This cover closes a toy quadcopter's hull at height 42 mm above the floor, held by 1.4 mm screws from below: two per arm at (78.5, ±7.8) and (96.5, ∓6.2) along and across it, and four inside at (±8, −20, 55) and (±10, 30, 50). On each diagonal arm an 8 mm motor stands at 102.5 mm, its cap at height 57 with two 0.8 mm leads beside it, and a 4.7 mm rotor column comes out at 114.5 mm; a guard sits there at height 49.4 on 2.2 mm pegs 9 mm either side and a screw 9 mm outboard, under blades that sweep above height 60. Inside are plugs up to height 54, a tail switch lever at height 43 moving 2 mm, and lamp boards to be kept down at height 39.7; yearly need, 200,000.

The cover is a thin, light shell with many seats, so I mould it in ABS with 0.9 mm walls and part it at the seam.

Each motor gets a tower 10.2 mm wide, 0.8 mm longer than wide so that the leads fit beside the can. It ends at 59.2 mm, under the blades. A stud inside stops 0.4 mm above the motor's cap and keeps the motor from climbing out. The tower has a window and two slots, formed by the core reaching up from below, so they need no slides. A hollow gusset braces the tower on its inboard side, and the wires run down beside the can into the arm.

The column passes a 5.1 mm hole with a 0.4 mm lead-in, which helps when four columns and four motors must enter at once. Beside it, bosses take the guard's pegs in 2.4 mm holes and its screw.

Pads on each arm end 0.2 mm above the lamp board and keep it down. Vent slots run along the mould's pull.

The model, in CadQuery:

```python
"""Upper shell."""

import math
import cadquery as cq

ARM = 114.5  # middle to rotor axis
ARM_ANGLES = (45, 135, 225, 315)  # rear left, rear right, front right, front left, as the pilot sees them
SEAM, WALL = 42, 0.9
DRAFT = 0.7  # bosses, ribs and walls
HULL = [(26, 26, 0, 1, 2, 2), (32.6, 20.7, 12, 1, 2.1, 2.1), (40, 17.2, 25, 1, 2.3, 2.3), (47.5, 15.2, 38, 1, 2.6, 2.6), (55, 14, 50, 1, 2.9, 2.9),
        (63, 13.1, 61, 0.9, 3.1, 3.1), (71, 12.2, 70.5, 0.7, 3.1, 3.1), (79, 11.3, 79, 0.4, 3.1, 3.2), (86.5, 10.5, 86.5, 0.2, 3.1, 3.4),
        (93, 10, 93, 0, 3.2, 3.8), (98.5, 10.4, 98.5, 0, 3.5, 4), (103.5, 12.4, 103.5, 0, 4, 4.4), (108.5, 14.8, 108.5, 0, 4.4, 4.9),
        (ARM, 15.8, ARM, 0, 4.4, 5)]
HEIGHTS = [(-15, 64.5, 22.5), (0, 64.8, 22.5), (15, 64.5, 22.5), (27, 62.8, 22.5), (39, 59.4, 23), (50, 56.8, 26.4), (60, 54.8, 29.7), (70, 53.1, 32.2),
           (79, 51.8, 34.2), (87, 50.7, 35.7), (94, 49.6, 36.7), (101, 49.3, 36.5), (106, 49.3, 35.4), (111, 49.3, 34.7), (118, 49.3, 34.7),
           (128, 49.3, 34.7), (140, 49.3, 34.7)]
UPPER_LEAN = 4  # degrees of the ellipse that are left off at the seam
VENT_W = 1.1
UPPER_VENTS = [((74.8, 10.2), (74.8, 8.7)), ((71.6, 10.5), (71.6, 8.6)), ((68.4, 10.9), (68.4, 8.5)), ((65.2, 11.2), (65.2, 8.5))]  # ends, s and t
TOWER_S, TOWER_D, TOWER_FOOT, TOWER_TOP = 102.1, 10.2, 47.4, 59.2
TOWER_OVAL = 0.8  # it is this much longer than wide, so that the leads lie beside the can
WINDOW_W, SLOT_W, SLOT_TIP_W, SLOT_TOP = 5.4, 2.3, 1.5, 56.6
DUCT_S, DUCT_W, DUCT_TOP = 85, 4.4, 55.5  # the hollow gusset that braces the tower on its inboard side
COLUMN_HOLE_D, LEAD_IN = 5.1, 0.4
PILOT_D = 1.1
BOSS_D = 3.2
PEG_HOLE_D = 2.4
PEG_BOSS_D = 4.4
PILOT_DEPTH = 3.8
ARM_SCREWS = [(78.5, 7.8), (96.5, -6.2)]  # s, t on the rear left arm; the others mirror it
BAY_SCREWS = [(8, -20, 55), (10, 30, 50)]  # x, y and the height at which the bosses meet, with their mirror images
EAR_GAP = 0.2
BAY_END = 46
MODULE = 0.3
PINION_TEETH = 11
GEAR_TEETH = 69
CENTRES = MODULE * (PINION_TEETH + GEAR_TEETH) / 2
MOTOR_L = 16.5
MOTOR_Z = 40.5
MOTOR_STOP_D = 1.6
MOTOR_STOP_GAP = 0.4
GUARD_Z = 49.4
GUARD_ROOT_R = 9
GUARD_WEB_R = 13.4
GUARD_PEG_L = 2.8
LENS_TOP = 38.9
BOARD_T = 0.8
KEEPER_S = 92
KEEPER_TS = (1.6, 3.4)
KEEPER_FOOT = 49.3
BOARD_Z = 45.3
SWITCH_Y = 33
SLIDE_SWITCH_W = 4.4  # body width
SLIDE_SWITCH_LEVER_X = 2  # lever size along the travel
SLIDE_SWITCH_LEVER_Y = 1.5  # lever size across
SLIDE_SWITCH_TRAVEL = 2  # travel from one position to the next


def on_arm(s, t):
    turn = math.radians(ARM_ANGLES[0])
    return s * math.cos(turn) - t * math.sin(turn), s * math.sin(turn) + t * math.cos(turn)


def mirrored(x, y):
    """A place and its mirror images, in the order of the arms."""
    return [(x, y), (-x, y), (-x, -y), (x, -y)]


def arms(part):
    """Copies of a part that lies on the arm along +x, one for each arm."""
    return cq.Workplane(obj=cq.Compound.makeCompound(
        [solid.rotate(cq.Vector(0, 0, 0), cq.Vector(0, 0, 1), angle) for angle in ARM_ANGLES for solid in part.solids().vals()]))


def faired(rows, steps):
    """Rows along the smooth curve that the given ones steer; the first and the last only set its end slopes."""
    out = []
    for k in range((len(rows) - 3) * steps + 1):
        i = min(k // steps, len(rows) - 4)
        u = k / steps - i
        weights = ((1 - u) ** 3, 3 * u ** 3 - 6 * u * u + 4, 3 * (u + u * u - u ** 3) + 1, u ** 3)
        out.append([sum(w * v for w, v in zip(weights, column)) / 6 for column in zip(*rows[i:i + 4])])
    return out


def with_neighbours(rows):
    return zip([rows[0], *rows], rows, [*rows[1:], rows[-1]])


def boss(d, foot, tip):
    """A drafted boss or core pin, d across at its tip, between two heights."""
    root = d / 2 + abs(tip - foot) * math.tan(math.radians(DRAFT))
    return cq.Solid.makeCone(root, d / 2, abs(tip - foot), cq.Vector(0, 0, foot), cq.Vector(0, 0, tip - foot))


def drafted_block(x0, x1, y0, y1, foot, tip):
    """A block with these sizes at its tip, which widens to its foot."""
    more = abs(tip - foot) * math.tan(math.radians(DRAFT))
    return (
        cq.Workplane("XY", origin=((x0 + x1) / 2, (y0 + y1) / 2, foot))
        .rect(x1 - x0 + 2 * more, y1 - y0 + 2 * more)
        .workplane(offset=tip - foot)
        .rect(x1 - x0, y1 - y0)
        .loft(ruled=True)
    )


def look_up(rows, miss):
    """The row, between two of the given ones, at which miss(row) rises through zero."""
    a, b = next((pair for pair in zip(rows, rows[1:]) if miss(pair[1]) >= 0), rows[-2:])
    part = miss(a) / (miss(a) - miss(b))
    return [u + (v - u) * part for u, v in zip(a, b)]


# distance from the middle, height of the roof and its slope
PROFILE = [(row[0], row[1], (after[1] - before[1]) / (after[0] - before[0])) for before, row, after in with_neighbours(faired(HEIGHTS, 12))]


def hull_rim(inset):
    """HULL, faired and moved inward; it meets the next arm and the pod without a kink."""
    second, last = HULL[1], HULL[-2]
    rows, out = faired([(second[1], second[0], -second[2], *second[3:]), *HULL, (2 * ARM - last[0], last[1], 2 * ARM - last[2], *last[3:])], 12), []
    for before, row, after in with_neighbours(rows):
        along = cq.Vector(1, -1) if row is rows[0] else cq.Vector(1, 0) if row is rows[-1] else cq.Vector(after[0] - before[0], after[1] - before[1])
        rim = cq.Vector(row[0], row[1]) - cq.Vector(-along.y, along.x).normalized() * inset
        out.append((rim.x, rim.y, row[2], row[3], row[4] - inset / 10))
    return out


def hull_section(inset, rim, row):
    """A curve from one row of the rim over the flank to the arm's middle, closed down to the seam."""
    lean = math.radians(UPPER_LEAN)

    def point(part):
        out = math.cos(lean + (math.pi / 2 - lean) * part) / math.cos(lean)
        s, t = row[2] + (row[0] - row[2]) * out, row[1] * out
        edge = look_up(rim, lambda r: r[0] ** 2 - s * s - r[3] * (r[1] ** 2 - t * t))
        _, height, slope = look_up(PROFILE, lambda r: r[0] - math.hypot(s, t))
        depth = height - SEAM - inset * math.hypot(1, slope)
        rise = math.sqrt(1 - math.cos(lean) ** 2 * abs(s * t / (edge[0] * edge[1])) ** edge[4])
        return cq.Vector(s, t, SEAM + depth * (rise - math.sin(lean)) / (1 - math.sin(lean)))

    parts, step = [k / 10 for k in range(11)], 1e-3
    points = [point(part) for part in parts]
    ways = [(point(step) - point(0)) * (1 / step), (point(1) - point(1 - step)) * (1 / step)]
    middle = cq.Vector(points[-1].x, points[-1].y, SEAM)
    return cq.Wire.assembleEdges([
        cq.Edge.makeSpline(points, tangents=ways, parameters=parts, scale=False),
        cq.Edge.makeLine(points[-1], middle),
        cq.Edge.makeLine(middle, points[0]),
    ])


def skin(inset=0):
    """The hull above the seam, as a solid; with an inset, the room that much inside it."""
    rim = hull_rim(inset)
    ribs = [hull_section(inset, rim, row) for row in rim[::6]]
    half_arm = cq.Solid.makeLoft(ribs)
    half_pod = cq.Solid.revolve(ribs[-1], [], 180, cq.Vector(ARM, 0, 0), cq.Vector(ARM, 0, -1))
    # the curved outsides, without the floors and the walls along the middle
    flank = next(face for face in half_arm.Faces() if face.geomType() == "BSPLINE" and min(face.Center().y, face.Center().z - SEAM) > 1)
    pod = next(face for face in half_pod.Faces() if face.geomType() == "REVOLUTION")
    faces = [face.rotate(cq.Vector(0, 0, 0), cq.Vector(0, 0, 1), angle) for angle in ARM_ANGLES for face in (flank, flank.mirror("XZ"), pod)]
    outline = cq.Wire.assembleEdges([edge for face in faces for edge in face.Edges() if abs(edge.positionAt(0.5).z - SEAM) < 1e-4])
    return cq.Workplane(obj=cq.Solid.makeSolid(cq.Shell.makeShell([*faces, cq.Face.makeFromWires(outline)])))


TALL_WELLS = [(k * x, y, z) for x, y, z in BAY_SCREWS for k in (1, -1)]
SHELL_SCREWS = [(*p, SEAM) for s, t in ARM_SCREWS for p in mirrored(*on_arm(s, t))] + TALL_WELLS
POD_ROOF = HEIGHTS[-1][1] - WALL
GUARD_SCREW, GUARD_PEGS = (GUARD_ROOT_R, 0), [(0, GUARD_ROOT_R), (0, -GUARD_ROOT_R)]


def vents():
    """The vent slots of one arm, cut along the mould's pull."""
    cutter = cq.Workplane("XY", origin=(0, 0, SEAM))
    for (s, t0), (_, t1) in UPPER_VENTS:
        cutter = cutter.pushPoints([(s, side * (t0 + t1) / 2) for side in (1, -1)]).slot2D(t0 - t1 + VENT_W, VENT_W, 90)
    return cutter.extrude(TOWER_TOP - SEAM)


def oval(foot_d, top_d, foot, top):
    """The tower's outline, this wide at two heights."""
    return (
        cq.Workplane("XY", origin=(TOWER_S, 0, foot))
        .slot2D(TOWER_OVAL + foot_d, foot_d)
        .workplane(offset=top - foot)
        .slot2D(TOWER_OVAL + top_d, top_d)
        .loft(ruled=True)
    )


def tower(inset=0):
    """Motor tower and its gusset on the arm along +x; with an inset, their room."""
    foot, back = TOWER_FOOT - inset, (TOWER_D + TOWER_OVAL) / 2 - 0.2
    return (
        cq.Workplane("XY", origin=((DUCT_S + inset / 2 + TOWER_S) / 2, 0, foot))
        .slot2D(TOWER_S - DUCT_S - inset / 2, DUCT_W - 2 * inset)
        .workplane(offset=DUCT_TOP - inset - foot, origin=(TOWER_S - back / 2 + inset / 4, 0, foot))
        .slot2D(back - inset / 2, DUCT_W - 0.6 - 2 * inset)
        .loft(ruled=True)
        .union(oval(TOWER_D + 0.3 - 2 * inset, TOWER_D - 2 * inset, foot - 0.2, TOWER_TOP - inset))
        .faces(">Z")
        .edges()
        .fillet(0.5 - inset / 3)
    )


def tower_windows():
    """The window and the two slots of a tower: the core reaches up through them."""
    foot, top = TOWER_FOOT - 1, TOWER_TOP - WALL - 0.2
    return (
        cq.Workplane("XZ", origin=(TOWER_S, 0, 0))
        .moveTo(SLOT_TIP_W / 2, SLOT_TOP - SLOT_TIP_W / 2)
        .lineTo(SLOT_W / 2, foot)
        .lineTo(-SLOT_W / 2, foot)
        .lineTo(-SLOT_TIP_W / 2, SLOT_TOP - SLOT_TIP_W / 2)
        .threePointArc((0, SLOT_TOP), (SLOT_TIP_W / 2, SLOT_TOP - SLOT_TIP_W / 2))
        .close()
        .extrude(TOWER_D, both=True)
        .union(drafted_block(TOWER_S + 2, TOWER_S + TOWER_D, -WINDOW_W / 2, WINDOW_W / 2, foot, top))
        .intersect(oval(TOWER_D + 1.4, TOWER_D + 0.2, foot - 0.2, TOWER_TOP))
    )


def screw_bosses():
    hollow = boss(BOSS_D, 3 * PILOT_DEPTH, 0).cut(boss(PILOT_D - 0.25, 0, 3 * PILOT_DEPTH))  # cored to the wall
    bosses = cq.Compound.makeCompound([hollow.moved(cq.Location(cq.Vector(*place))) for place in SHELL_SCREWS])
    return cq.Workplane(obj=bosses).intersect(skin(WALL / 2))


def stops():
    # keeps the motor in its sleeve
    stop = boss(MOTOR_STOP_D, TOWER_TOP - WALL / 2, MOTOR_Z + MOTOR_L + MOTOR_STOP_GAP)
    body = cq.Workplane(obj=stop.moved(cq.Location(cq.Vector(ARM - CENTRES + MOTOR_STOP_D / 2, 0, 0))))
    for side in (1, -1):  # keep the outer end of the light board and its lens down
        body = body.union(drafted_block(KEEPER_S - WALL / 2, KEEPER_S + WALL / 2, *sorted(side * t for t in KEEPER_TS),
                                        KEEPER_FOOT, LENS_TOP + BOARD_T + EAR_GAP))
    return body


def guard_seats():
    """Seats of the guard, with a heel under its web."""
    return (
        cq.Workplane("XY", origin=(ARM, 0, GUARD_Z))
        .pushPoints(GUARD_PEGS)
        .circle(PEG_BOSS_D / 2)
        .extrude(-GUARD_PEG_L)
        .pushPoints([GUARD_SCREW])
        .circle(BOSS_D / 2)
        .extrude(-PILOT_DEPTH)
        .union(drafted_block(ARM + GUARD_ROOT_R, ARM + GUARD_WEB_R - 0.6, -0.6, 0.6, GUARD_Z - PILOT_DEPTH + 0.6, GUARD_Z))
    )


def pod_bores():
    """The column's hole with its lead-in, and the holes for the guard's pegs and screw."""
    funnel = cq.Solid.makeCone(COLUMN_HOLE_D / 2 + LEAD_IN + 0.1, COLUMN_HOLE_D / 2 - 0.1, LEAD_IN + 0.2,
                               cq.Vector(ARM, 0, POD_ROOF - 0.1), cq.Vector(0, 0, 1))
    return (
        cq.Workplane("XY", origin=(ARM, 0, SEAM))
        .circle(COLUMN_HOLE_D / 2)
        .extrude(GUARD_Z + 1 - SEAM)
        .union(funnel)
        .pushPoints(GUARD_PEGS)
        .circle(PEG_HOLE_D / 2)
        .extrude(GUARD_Z - SEAM)
        .pushPoints([GUARD_SCREW])
        .circle(PILOT_D / 2)
        .extrude(GUARD_Z - SEAM)
    )


def switch_notch():
    width = SLIDE_SWITCH_LEVER_X + SLIDE_SWITCH_TRAVEL + 1
    top = BOARD_Z - (SLIDE_SWITCH_W - SLIDE_SWITCH_LEVER_Y - 1) / 2
    return cq.Workplane("XY", origin=(0, SWITCH_Y, SEAM - 0.1)).box(width, BAY_END - SWITCH_Y, top - SEAM + 0.1, centered=(True, False, False))


def make_upper_shell():
    # lead-in for the motor
    lead_in = oval(TOWER_D - 2 * WALL + 6 * LEAD_IN, TOWER_D - 2 * WALL, POD_ROOF - LEAD_IN, POD_ROOF + LEAD_IN)
    return (
        skin()
        .union(arms(tower()))
        .cut(skin(WALL))
        .cut(arms(tower(WALL)))
        .cut(arms(tower_windows()))
        .cut(arms(lead_in))
        .union(screw_bosses())
        .union(arms(stops()))
        .cut(arms(vents()))
        .union(arms(guard_seats()))
        .cut(arms(pod_bores()))
        .cut(switch_notch())
    )


result = make_upper_shell()
```
